Linemen charge and operate a pole-mounted breaker by two flat levers outside its end cover. This part joins a lever to its shaft.

1. The shaft is 11.95 mm in diameter and runs on through the lever. It has a 4 mm cross hole, 5 mm behind the lever's inner face. Seen from outside, the hole lies square to the operating lever, and 60° anticlockwise from the charging lever's arm.
2. The lever is 3 mm stainless sheet with a 12.2 mm hole.
3. The cover's shaft gland ends 26 mm behind the lever's inner face. Its bore is 12.2 mm, and cover and gland must still come off over the shaft.
4. The heavier lever is pulled with about 150 N at 130 mm, which makes 19.5 N m. The pull is an estimate.
5. It stands in rain and polluted air, at -40 to +40 °C.
6. Each breaker has two, so 1,200 are needed a year.

A 3 mm sheet alone can't hold a cross pin, so the lever gets a short sleeve, welded to its inner face. The sleeve is pinned and not welded to the shaft, because the cover has to come off over it.

It is turned from 20 mm stainless bar, 10 mm long, with the 4 mm pin hole at mid-length, where the shaft has its own. Type 304 welds to the stainless lever and needs no paint. A 20 mm spring pin ends flush with the outside.

The wall is 4 mm. At its mean diameter of 16 mm, 19.5 N m puts 1.2 kN on each side of the pin, and over 4 x 4 mm that is 76 MPa.

Welding would pull a finished bore out of round. The sleeve is therefore turned with stock inside, then reamed to 12 mm and cross-drilled with the lever on it. Chamfers of 0.5 mm lead it onto the shaft.

CAD program (CadQuery, mm):

```python
"""Lever hub. z = 0 is its end towards the cover; the lever's inner face lies on z = 10."""

import cadquery as cq

SPINDLE_D = 12
SPINDLE_HUB = 20
LEVER_HUB_L = 10

edge = 0.5
bore = SPINDLE_D
outside = SPINDLE_HUB
pin = 4
at = LEVER_HUB_L / 2

# A round bar with a through bore, chamfered at both ends.
hub = (
    cq.Workplane("XY")
    .circle(outside / 2)
    .circle(bore / 2)
    .extrude(LEVER_HUB_L)
    .faces("|Z")
    .edges()
    .chamfer(edge)
)

cross_hole = (
    cq.Workplane("XZ", origin=(0, 0, at))
    .circle(pin / 2)
    .extrude(outside, both=True)
)

result = hub.cut(cross_hole)
```
